A press lever turns on two of these, one each side, so we need 60,000 a year. Datum: the deck's top face, under the middle of the hinge.

The hinge axis is 29.5 mm up. Its 5.9 mm pin runs in a flanged bush, 8 mm outside, with a 12 mm flange 1 mm thick that faces the lever. The lever is a channel, 29.6 mm wide inside and 32 mm outside, and straddles the pair. Pressing pulls each bracket up with 212 N.

The bracket also stops the lever when open. The end of the lever's top web, 14.8 to 16 mm from the axis, must then lie flat on a face 62° off plumb, with 415 N on each side. In front, a cup of 105 mm rim diameter, centred 67 mm from the hinge, lifts straight up past the brackets. The deck is 1.5 mm steel; juice splashes it.

An angle with its ear inside the lever and its foot turned outward does both jobs. The ears stand 26.6 mm over their outer faces, so with the bush flanges the lever keeps 0.5 mm of play a side.

Two 4 mm rivets hold the foot, 23.5 and 41 mm from the middle, clear of the lever. The pull bends the foot at the inner rivet: 212 N × 11.2 mm = 2.4 N·m, about 200 MPa in 2 mm S355. In 1.5 mm it would come to about 350 MPa, practically at yield.

For the stop, the ear has a lug whose upper face lies on a ray from the hinge, 62° off plumb, and reaches under the whole end of the web. The outline is symmetric, so one piece serves left and right. The front lug still clears the cup's rim by just under 1 mm.

It is stamped in a progressive die, tumbled, and powder coated with the bush hole plugged.

The part in FreeCAD (millimetres):

```python
"""Hinge bracket. The same piece left and right. Origin: on the deck, under the middle of the hinge."""

from math import radians, sqrt, tan

import FreeCAD as App
import Part
from FreeCAD import Vector

LEVER_T = 1.2
BRACKET_T = 2
BEND_R = 1.5  # inside radius of the bends, or one thickness if that is more
CORNER_R = 1.5
RIVET_HOLE = 4.3
BUSH_D = 8
BUSH_T = 1
HINGE_UP = 29.5
LEVER_W = 32
SIDE_PLAY = 0.5
FORK_W = LEVER_W - 2 * (LEVER_T + BUSH_T + SIDE_PLAY)  # over the brackets
BRACKET_W, BRACKET_R, SHOULDER = 22, 9, 62  # the shoulder's face lies on a ray from the hinge, so many degrees off plumb
LUG, LUG_FOOT, LUG_R = 15.2, 15, 1  # carries the shoulder out under the whole end of the lever's web, and 4 past the bracket's straight edge
BRACKET_TOE, BRACKET_RIVETS = 49, (23.5, 41)  # from the middle of the deck
BRACKET_ROOT = FORK_W / 2 + BRACKET_T  # where the foot leaves its bend


def both_sides(half):
    """A symmetric outline from its +x half."""
    return half + [(-x, *rest) for x, *rest in reversed(half)]


def edge_at(shape, point):
    """The edge whose middle is nearest to the point."""
    return min(shape.Edges, key=lambda edge: edge.CenterOfMass.distanceToPoint(point))


BRACKET_EAR = both_sides([(BRACKET_W / 2, 2 * BRACKET_T), (BRACKET_W / 2, HINGE_UP - LUG_FOOT, BRACKET_T),
                          *[(x, HINGE_UP - x / tan(radians(SHOULDER)), LUG_R) for x in (LUG, BRACKET_R)], (BRACKET_R, HINGE_UP + BRACKET_R, BRACKET_R - 0.5)])

# The foot and its bend, drawn from the side
ear_x = FORK_W / 2 - BRACKET_T
inside = max(BEND_R, BRACKET_T)
outside = inside + BRACKET_T
side = -BRACKET_W / 2
outer_top = Vector(ear_x, side, outside)
outer_mid = Vector(BRACKET_ROOT - outside / sqrt(2), side, outside - outside / sqrt(2))
outer_root = Vector(BRACKET_ROOT, side, 0)
toe_bottom = Vector(BRACKET_TOE, side, 0)
toe_top = Vector(BRACKET_TOE, side, BRACKET_T)
inner_root = Vector(BRACKET_ROOT, side, BRACKET_T)
inner_mid = Vector(BRACKET_ROOT - inside / sqrt(2), side, outside - inside / sqrt(2))
inner_top = Vector(ear_x + BRACKET_T, side, outside)
profile = Part.Wire([
    Part.Arc(outer_top, outer_mid, outer_root).toShape(),
    Part.LineSegment(outer_root, toe_bottom).toShape(),
    Part.LineSegment(toe_bottom, toe_top).toShape(),
    Part.LineSegment(toe_top, inner_root).toShape(),
    Part.Arc(inner_root, inner_mid, inner_top).toShape(),
    Part.LineSegment(inner_top, outer_top).toShape(),
])
foot = Part.Face(profile).extrude(Vector(0, BRACKET_W, 0))
toe_corners = [edge_at(foot, Vector(BRACKET_TOE, y, BRACKET_T / 2)) for y in (-BRACKET_W / 2, BRACKET_W / 2)]
foot = foot.makeFillet(CORNER_R, toe_corners)
for x in BRACKET_RIVETS:
    foot = foot.cut(Part.makeCylinder(RIVET_HOLE / 2, BRACKET_T, Vector(x, 0, 0)))

# The ear, with the hole for the bush
outline = [Vector(ear_x, y, z) for y, z, *_ in BRACKET_EAR]
ear = Part.Face(Part.makePolygon(outline + outline[:1])).extrude(Vector(BRACKET_T, 0, 0))
for y, z, *radius in BRACKET_EAR:
    if radius:
        corner = edge_at(ear, Vector(ear_x + BRACKET_T / 2, y, z))
        ear = ear.makeFillet(radius[0], [corner])
ear = ear.cut(Part.makeCylinder(BUSH_D / 2, BRACKET_T, Vector(ear_x, 0, HINGE_UP), Vector(1, 0, 0)))

result = foot.fuse(ear).removeSplitter()
Part.show(result)
```
